This link of a 12 kg robot arm joins two reducers on parallel axes, 614 mm apart. With x measured along the shoulder axis from the robot's middle plane, the shoulder reducer's flange lies at x 77: body 160 mm, sixteen M6 on a 171 circle. The elbow's lies at x 86: body 111 mm, twelve M5 on a 122 circle. Both reducers stand on the side toward the middle plane. Peak torques are 1,500 and 612 N m; an emergency stop takes the shoulder's to 1,920, and a swivel crash adds about 5 kN m sideways there. The link strikes fixed pads at x 57, some 115 mm from the shoulder axis, at 93° back and 158° forward. It also carries buffers for a dog at x 73, 80 mm from the elbow axis. With the link upright and both axes at zero, a 6 mm gauge pin along x enters a reamed hole in the link and one in its neighbour, 103 mm above the shoulder axis and 101 mm below the elbow's. A 14 mm cable bundle climbs from shoulder to elbow, protected, and must be reachable. The shoulder lifts this link, so weight counts. 300 a year.

A hollow link is light and shelters the cables, and at 300 a year a cored sand casting in A356-T6 pays where machining from a billet doesn't. The shank is a closed box of about 68 × 103 mm with 13 mm walls, milled down to 10 to 12 mm on the outer side where a sheet cover shuts the hand holes. At 1,920 N m its middle sees under 25 MPa. The sideways crash is harsher: I estimate 120 MPa near the root, against a yield of 165, still to be tested.

Round hubs at both ends are milled and bored for the reducers. Behind each hub is a grease inlet. Solid blocks and horns beside the hubs take the stop pads' blows and carry the two buffers, so the blows don't land on the box walls.

The cables enter and leave by two rounded openings in the outer side. Two 40 mm hand holes between them reach the clip seats inside. These openings also support the core. The outside is drafted both ways from a parting plane across the swing direction.

CAD program (FreeCAD, mm):

```python
"""Lower arm."""

import math

import FreeCAD as App
import Part
from FreeCAD import Vector

X, Y, Z = Vector(1, 0, 0), Vector(0, 1, 0), Vector(0, 0, 1)
DRAFT, LEAD = 1.1, 0.5  # degrees on cast walls; lead-in chamfers
DRAFT_SLOPE = math.tan(math.radians(DRAFT))
STOCK = 2  # on machined faces
PITCH = {3: 0.5, 4: 0.7, 5: 0.8, 6: 1, 8: 1.25, 10: 1.5, 16: 2}
CLEAR = {3: 3.4, 4: 4.5, 5: 5.5, 6: 6.6, 8: 9, 10: 11, 16: 18}
PLUG_M = 8


def polar(radius, degrees):
    return radius * math.cos(math.radians(degrees)), radius * math.sin(math.radians(degrees))


def facing(out, origin=Vector(0, 0, 0)):
    """The placement that turns z to `out`."""
    across = Y if abs(out.x) > 0.9 else X
    return App.Placement(origin, App.Rotation(across, out.cross(across), out, "ZXY"))


def ring(centre, out, circle, count, start=0):
    place = facing(out, centre)
    return [place.multVec(Vector(*polar(circle / 2, start + 360 * k / count), 0)) for k in range(count)]


def turned(profile, place):
    """A profile of (radius, height), revolved about the placement's z."""
    points = [Vector(r, 0, h) for r, h in profile]
    solid = Part.Face(Part.makePolygon(points + points[:1])).revolve(Vector(0, 0, 0), Z, 360)
    solid.Placement = place
    return solid


def rod(d, start, end, z=0):
    """A cylinder along x."""
    return turned([(0, start), (d / 2, start), (d / 2, end), (0, end)], facing(X, Vector(0, 0, z)))


def drill(points, out, profile):
    return [turned(profile, facing(out, p)) for p in points]


def tapped(points, out, size, depth, through=False):
    r = size / 2
    if through:
        return drill(points, out, [(0, 0), (r, 0), (r, -depth - 0.5), (0, -depth - 0.5)])
    d, full = round(size - PITCH[size] + 0.01, 1), depth + 3 * PITCH[size]
    return drill(points, out, [(0, 0), (r, 0), (r, -depth), (d / 2, -depth), (d / 2, -full), (0, -full - 0.3 * d)])


def bolted(points, out, size, depth, head, above):
    r, end = CLEAR[size] / 2, -depth - 0.5
    return drill(points, out, [(0, above), (head[0] / 2, above), (head[0] / 2, -head[1]), (r, -head[1]), (r, end), (0, end)])


def seat(centre, out, d, depth):
    r = d / 2
    return drill([centre], out, [(0, 0), (r + LEAD, 0), (r, -LEAD), (r, -depth), (0, -depth)])


def recess(centre, out, d, depth, above=0):
    return drill([centre], out, [(0, above), (d / 2, above), (d / 2, -depth), (0, -depth)])


def reamed(points, out, d, depth):
    r, pilot, full = d / 2, round(d - 0.2, 1), depth + 1.5
    return drill(points, out, [(0, 0), (r + LEAD, 0), (r, -LEAD), (r, -depth), (pilot / 2, -depth), (pilot / 2, -full),
                               (0, -full - 0.3 * pilot)])


def swung(face, degrees, back=0, shift=Vector(0, 0, 0)):
    """The face that another one meets once it has turned about x, set `back` by a pad's thickness."""
    origin, out = (App.Rotation(X, degrees).multVec(v) for v in face)
    return origin + out * back + shift, -out


def face_ends(face, length):
    """The ends, in y and z, of a stop face that lies along x."""
    origin, out = face
    ends = [origin + out.cross(X) * (s * length / 2) for s in (-1, 1)]
    return [(p.y, p.z) for p in ends]


def clip_seat(cable, along, up, bundle):
    """The point on which a P-clip is screwed down, for a bundle that passes through the point `cable`."""
    across = up.cross(along)
    return cable - across * (bundle / 2 + CLIP_REACH) - up * (bundle / 2 + CLIP_BAND)


LOWER_ARM = 614
ELBOW_STOPS = (-88, 153)
ZERO_PIN = 6
PAD = (20, 40)
BUFFER_D, BUFFER_H, BUFFER_STUD = 20, 12, (8, 12)
RV60 = dict(body=160, flange_to=61, case_pcd=171, case_m=6, bore=152, case_screws=16, disc=14.5)
RV25 = dict(body=111, flange_to=40, case_pcd=122, case_m=5, bore=102, case_screws=12, disc=10.5)
RV_FRONT = 20
RV_REAR = 10
RV_GEARS = 10
RV_GAP = 0.5
MOTOR_WALL = 26


def rv_length(rv):
    return RV_FRONT + 2 * (rv["disc"] + RV_GAP) + RV_REAR + RV_GEARS


def case_seat(rv, face, out, wall):
    """The seat of a reducer's case, the grease room behind it, and the grease inlet."""
    depth = rv_length(rv) - rv["flange_to"]
    return (seat(face, out, rv["body"], depth + 1) + recess(face, out, rv["bore"], depth + 8)
            + tapped(ring(face - out * wall, out, 60, 1, 90), -out, PLUG_M, wall - depth - 8, True))


CLIP_REACH = 8
CLIP_BAND = 1.5
ARM_BUNDLE = 14
EAR_FROM = -10
ARM_STRIKE = (Vector(57, *polar(115, 130)), Vector(0, *polar(1, 220)))
SHOULDER_ZERO, ELBOW_ZERO = 103, 101
ARM_ROWS = [(10, 69, 106, -79, 78, 8), (40, 69, 119, -80, 68, 12), (73, 70, 151, -80, 54, 18), (105, 82, 174, -80, 42, 20),
            (138, 106, 184, -80, 33, 20), (171, 117, 187, -80, 28, 20), (215, 119, 187, -80, 25, 20), (270, 119, 187, -79, 24, 20),
            (330, 119, 187, -77, 24, 20), (390, 119, 187, -74, 24, 20), (430, 119, 187, -72, 25, 20), (465, 117, 186, -70, 28, 20),
            (499, 106, 178, -68, 33, 20), (536, 93, 160, -66, 41, 18), (573, 89, 141, -64, 50, 14), (610, 89, 128, -61, 58, 10)]
ARM_WALL, ARM_COVER_X, ARM_GATE = 13, 184, -94.5
ARM_BAND_RISE = 2.5  # a band half as wide as the arm runs along its front and rear
ARM_BAND = [(z, x0 + (x1 - x0) / 4, x1 - (x1 - x0) / 4, y0 - ARM_BAND_RISE, y1 + ARM_BAND_RISE, 0.4 * r) for z, x0, x1, y0, y1, r in ARM_ROWS]
HUB_FACE, HUB_R, HUB_HEADS = EAR_FROM + MOTOR_WALL + RV60["flange_to"], 93, 101
SHOULDER_HUB = [(0, HUB_FACE), (HUB_R, HUB_FACE), (HUB_R, HUB_HEADS), (HUB_R - 5, 107), (56, 109), (52, 115), (0, 115)]
ELBOW_HUB = [(0, 86), (67, 86), (66, 112), (62, 122), (53, 128), (42, 131), (0, 131)]
ARM_BLOCKS = [(48, 125, -38, 14, 88, 145), (43, 60, -30, 8, 112, 144), (60, 125, -36, 14, 474, 544), (57, 70, -30, 8, 475, 497),
              (HUB_FACE + 2, 107, -14, 14, -95, -77), (87, 120, -12, 12, 660, 690),  # stop blocks and lugs
              (HUB_FACE + 2, 100, -90, 90, 20, 34), (HUB_FACE + 2, 100, -85, 0, -50, -40), (88, 114, -68, 0, 624, 638),  # pads on the hubs
              (159, 179, -75, 0, 439, 461)]  # pad on the rear
BUFFER_X, BUFFER_R, DOG_TOP = 73, 80, 40
FRONT_BUFFER = (Vector(BUFFER_X, 14, -BUFFER_R), Y)
DOG_STRIKES = [swung(FRONT_BUFFER, -ELBOW_STOPS[0], BUFFER_H),
               (Vector(BUFFER_X, *polar(BUFFER_R, DOG_TOP)), Vector(0, *polar(1, DOG_TOP + 90)))]
ELBOW_BUFFERS = [swung(face, angle, BUFFER_H, Z * LOWER_ARM) for face, angle in zip(DOG_STRIKES, ELBOW_STOPS)]
ARM_PORTS, PORT_R = [(134, -52, 30, 40, 112), (138, -44, 20, 506, 584)], 28  # where the harness goes in and comes out
ARM_MIDDLE, HAND_HOLES, HAND_HOLE = -26, (225, 395), 40
ARM_COVER, ARM_COVER_AT = (58, 280), 310
ARM_COVER_SCREWS = [(y, z) for y in (-18, 18) for z in (-131, 0, 131)]
ARM_CABLES = [Vector(151, ARM_MIDDLE + 6, z) for z in HAND_HOLES]
ARM_CLIPS = [clip_seat(p, -Z, X, ARM_BUNDLE) for p in ARM_CABLES]
SHOULDER_FACE, ELBOW_FACE = Vector(HUB_FACE, 0, 0), Vector(86, 0, LOWER_ARM)


def outline(points, radius, sharp=()):
    """A closed wire with rounded corners, except for those numbered in `sharp`."""
    bends = []
    for k, p in enumerate(points):
        if k in sharp:
            bends.append((p, None, p))
            continue
        a = (points[k - 1] - p).normalize()
        b = (points[(k + 1) % len(points)] - p).normalize()
        half = a.getAngle(b) / 2
        reach = radius / math.tan(half)
        middle = p + (a + b).normalize() * (radius / math.sin(half) - radius)
        bends.append((p + a * reach, middle, p + b * reach))
    edges = []
    for bend, following in zip(bends, bends[1:] + bends[:1]):
        edges.append(Part.LineSegment(bend[2], following[0]).toShape())
        if following[1] is not None:
            edges.append(Part.Arc(*following).toShape())
    return Part.Wire(edges)


def slab(x0, x1, y0, y1, z0, z1, radius):
    """A plate across x, with rounded corners."""
    points = [Vector(x0, y0, z0), Vector(x0, y1, z0), Vector(x0, y1, z1), Vector(x0, y0, z1)]
    return Part.Face(outline(points, radius)).extrude(X * (x1 - x0))


def drawn(x0, x1, y0, y1, z0, z1):
    """A cast block, which narrows by the draft from y = 0 to each end."""
    def section(y):
        d = abs(y) * DRAFT_SLOPE
        points = [Vector(x0 + d, y, z0 + d), Vector(x1 - d, y, z0 + d), Vector(x1 - d, y, z1 - d), Vector(x0 + d, y, z1 - d)]
        return outline(points, 2 - d)

    return [Part.makeLoft([section(0), section(y)], True, True) for y in (y0, y1) if y]


def limb(rows, wall=0):
    """A loft through rounded sections (z, x0, x1, y0, y1, radius), widest where the mould parts across y."""
    slope, sections = math.tan(math.radians(2.5)), []
    for k, (z, x0, x1, y0, y1, r) in enumerate(rows):
        a, b = rows[max(k - 1, 0)], rows[min(k + 1, len(rows) - 1)]
        x0 += wall * math.hypot(1, (b[1] - a[1]) / (b[0] - a[0]))
        x1 -= wall * math.hypot(1, (b[2] - a[2]) / (b[0] - a[0]))
        y0, y1 = y0 + wall, y1 - wall
        points = [(x1 + y0 * slope, y0), (x1, 0), (x1 - y1 * slope, y1), (x0 + y1 * slope, y1), (x0, 0), (x0 - y0 * slope, y0)]
        radius = max(r - wall, 4) if wall else r
        sections.append(outline([Vector(x, y, z) for x, y in points], max(radius, 4), (1, 4)))
    return Part.makeLoft(sections, True, False, False, 8)


def cast_hub(profile, z, seam):
    """A hub along x, with draft on its back to both sides of the parting; its seam, in degrees, lies inside the arm."""
    (_, face), (radius, _), *shell, (_, back) = profile
    place = facing(X, Vector(0, 0, z)) * App.Placement(Vector(0, 0, 0), App.Rotation(Z, seam))
    hub = turned([(0, face - 5), (radius, face - 5), *shell[:-1], (shell[-1][0] - 3, back + 2), (shell[-1][0] - 6, back + 4), (0, back + 4)], place)
    ridge = back + STOCK + 1
    side = ridge - 100 * DRAFT_SLOPE
    roof = [Vector(x, y, z - 100) for x, y in [(60, -100), (side, -100), (ridge, 0), (side, 100), (60, 100), (60, -100)]]
    return hub.common(Part.Face(Part.makePolygon(roof)).extrude(Z * 200))


def stop_horn(side, x0, x1):
    """A horn behind a hub, from its outline in y and z."""
    horn = Part.Face(outline([Vector(x0 - 1, y, z) for y, z in side], 2)).extrude(X * (x1 - x0 + 2))
    ends = [Vector(x0 - y * DRAFT_SLOPE, y, 0) for y in (5, -95)] + [Vector(x1 + y * DRAFT_SLOPE, y, 0) for y in (-95, 5)]
    return horn.common(Part.Face(Part.makePolygon(ends + ends[:1])).extrude(Z * 700))


def lower_arm_skin():
    parts = [limb(ARM_BAND), cast_hub(SHOULDER_HUB, 0, 100), cast_hub(ELBOW_HUB, LOWER_ARM, 250)]
    for block in ARM_BLOCKS:
        parts += drawn(*block)
    parts.append(stop_horn([*sorted(face_ends(ARM_STRIKE, PAD[1] + 6)), (0, 55), (0, 142), (-30, 140), (-87, 120)], 49.5, 108))
    rib = [(0, -25), (0, -87), (-30, -85), polar(90.5, 235), polar(90.5, 218)]
    parts.append(stop_horn([*sorted(face_ends(ELBOW_BUFFERS[1], BUFFER_D + 2)), *[(y, LOWER_ARM + z) for y, z in rib]], 59, 104))
    return limb(ARM_ROWS).multiFuse(parts)


def lower_arm_rooms():
    rooms = limb(ARM_ROWS[2:-1], ARM_WALL).cut([
        rod(2 * HUB_R + 14, 50, 112),
        rod(146, 70, 126, LOWER_ARM),
        Part.makeBox(40, 130, 52, Vector(120, -70, 548))])
    parts = [rod(RV60["bore"] - 6, 35, 99),
             rod(RV25["bore"] - 6, 55, 117, LOWER_ARM),
             rod(2 * HUB_R + 3, 35, HUB_FACE - 2 * STOCK),  # the reducers' room inside the horns
             rod(139, 55, 82, LOWER_ARM)]
    for x, y0, y1, z0, z1 in ARM_PORTS:
        parts.append(slab(x, 215, y0, y1, z0, z1, PORT_R))
    for z in HAND_HOLES:
        parts.append(Part.makeCylinder(HAND_HOLE / 2, 35, Vector(165, ARM_MIDDLE, z), X))
        parts.append(Part.makeBox(30, 38 - ARM_MIDDLE, 80, Vector(ARM_COVER_X + 1, ARM_MIDDLE - 26, z - 40)))
    return rooms.multiFuse(parts).cut(drill(ARM_CLIPS, X, [(0, 0), (7, 0), (11, -20), (0, -20)]))


HUB_FACES = (recess(SHOULDER_FACE, -X, 2 * HUB_R + 1, 0, above=5) + recess(ELBOW_FACE, -X, 137, 0, above=5)
             + recess(Vector(115, 0, 0), X, 80, 0, above=8) + recess(Vector(131, 0, LOWER_ARM), X, 80, 0, above=12))

ARM_SHOULDER = (case_seat(RV60, SHOULDER_FACE, -X, SHOULDER_HUB[-1][1] - HUB_FACE)
                + bolted(ring(Vector(HUB_HEADS + 3, 0, 0), X, RV60["case_pcd"], RV60["case_screws"]), X, RV60["case_m"],
                         HUB_HEADS + 3 - HUB_FACE, (11, 3), above=60))
ARM_ELBOW = (case_seat(RV25, ELBOW_FACE, -X, 45)
             + tapped(ring(ELBOW_FACE, X, RV25["case_pcd"], RV25["case_screws"], 15), -X, RV25["case_m"], 15))
ARM = (tapped([Vector(ARM_COVER_X, ARM_MIDDLE + y, ARM_COVER_AT + z) for y, z in ARM_COVER_SCREWS], X, 4, 12, True)
       + tapped(ARM_CLIPS, X, 5, 11)
       + reamed([Vector(48, 0, SHOULDER_ZERO)], -X, ZERO_PIN, 10)
       + reamed([Vector(60, 0, LOWER_ARM - ELBOW_ZERO)], -X, ZERO_PIN, 10))
for origin, out in ELBOW_BUFFERS:
    ARM += tapped([origin], out, BUFFER_STUD[0], BUFFER_STUD[1] + 1)

arm = lower_arm_skin().cut(lower_arm_rooms())
arm = arm.cut(Part.makeBox(300, 300, 20, Vector(0, -150, ARM_GATE - 20)))
arm = arm.cut(HUB_FACES)
w, h = ARM_COVER[0] / 2 + 1, ARM_COVER[1] / 2 + 1
arm = arm.cut(slab(ARM_COVER_X, 195, ARM_MIDDLE - w, ARM_MIDDLE + w, ARM_COVER_AT - h, ARM_COVER_AT + h, 11))
arm = arm.cut(ARM_SHOULDER + ARM_ELBOW + ARM)

result = arm.removeSplitter()
Part.show(result)
```
